Between a mix pump's pipe and a freezing cylinder we need a plug that feeds mix down, lets none back, and can be pulled out by hand to drain the hopper. It sits in an upright tube with a 12 mm bore, open at the hopper's floor, which is the datum; the mouth flares to 13.5 mm over the first 2 mm. The pipe, 8 mm outside and 6 mm inside, is joined on top at 12 mm height. Two O-rings, 9.5 x 1.5 mm, must seal against 1.5 bar from below, and an elastic sleeve, 7.6 mm bore, 10 mm outside and 10 mm long, is to serve as the valve. The tube is 91 mm deep. Dairy mix near 0 °C, daily washing, 200 a year.

It is a round part full of grooves and welded to a pipe, so I turn it from stainless 304, 50 mm long.

The body is 11.7 mm across, 0.15 mm a side less than the tube. O-ring grooves at -6 and -20 mm have a 9.7 mm root. That leaves 1.15 mm for a 1.5 mm cord, a squeeze of 23%, and both rings lie below the flared mouth. A 15 mm collar rests on the floor round the mouth and sets the depth.

Mix comes down a 5 mm bore that ends at -33.5 mm and leaves by a 4 mm cross hole. The sleeve lies over that hole on an 8 mm neck: mix from inside lifts it, pressure from outside presses it shut. Stretched over the neck, it has about 0.8 mm of room all round to open, and a 9.2 mm bead keeps it on.

At 1.5 bar the plug is pushed up with 113 mm² x 0.15 MPa = 17 N, which the pipe has to hold down.

CAD program (FreeCAD, mm):

```python
"""Feed nipple."""

import FreeCAD as App
import Part
from FreeCAD import Vector

NIPPLE_D, NIPPLE_COLLAR, NIPPLE_Z, NIPPLE_RINGS, NIPPLE_GROOVE, NIPPLE_BORE = 11.7, (15, 4), (-38, 12), (-20, -6), (2, 9.7), 5  # from the hopper's floor
CHECK_D, CHECK_Z, CHECK_BEAD, CHECK_HOLE, NIPPLE_FLOOR = 8, (-35.5, -25), 9.2, 4, -33.5
PIPE_D = 8


def turned(points):
    """A body of revolution from its profile of (radius, place along the axis)."""
    points = [Vector(x, 0, z) for x, z in points]
    face = Part.Face(Part.makePolygon(points + points[:1]))
    return face.revolve(Vector(0, 0, 0), Vector(0, 0, 1), 360)


def make_feed_nipple():
    """It plugs the feed tube. The ring over its cross hole is the check valve; with the nipple pulled up by its pipe, the hopper drains."""
    r, (low, high), (width, root), (collar, height) = NIPPLE_D / 2, NIPPLE_Z, NIPPLE_GROOVE, NIPPLE_COLLAR
    grooves = [point for z in NIPPLE_RINGS for point in ((r, z - width / 2), (root / 2, z - width / 2), (root / 2, z + width / 2), (r, z + width / 2))]
    nipple = turned([(0, low), (CHECK_BEAD / 2 - 0.6, low), (CHECK_BEAD / 2, low + 0.6), (CHECK_BEAD / 2, CHECK_Z[0]), (CHECK_D / 2, CHECK_Z[0]), (CHECK_D / 2, CHECK_Z[1]), (r - 0.6, CHECK_Z[1]), (r, CHECK_Z[1] + 0.6),
                     *grooves, (r, 0), (collar / 2, 0), (collar / 2, height), (PIPE_D / 2, height + (collar - PIPE_D) / 2), (PIPE_D / 2, high), (0, high)])
    bore = Part.makeCylinder(NIPPLE_BORE / 2, high - NIPPLE_FLOOR, Vector(0, 0, NIPPLE_FLOOR))
    cross_hole = Part.makeCylinder(CHECK_HOLE / 2, NIPPLE_D, Vector(-r, 0, sum(CHECK_Z) / 2), Vector(1, 0, 0))
    return nipple.cut(bore).cut(cross_hole)


result = make_feed_nipple()
Part.show(result)
```
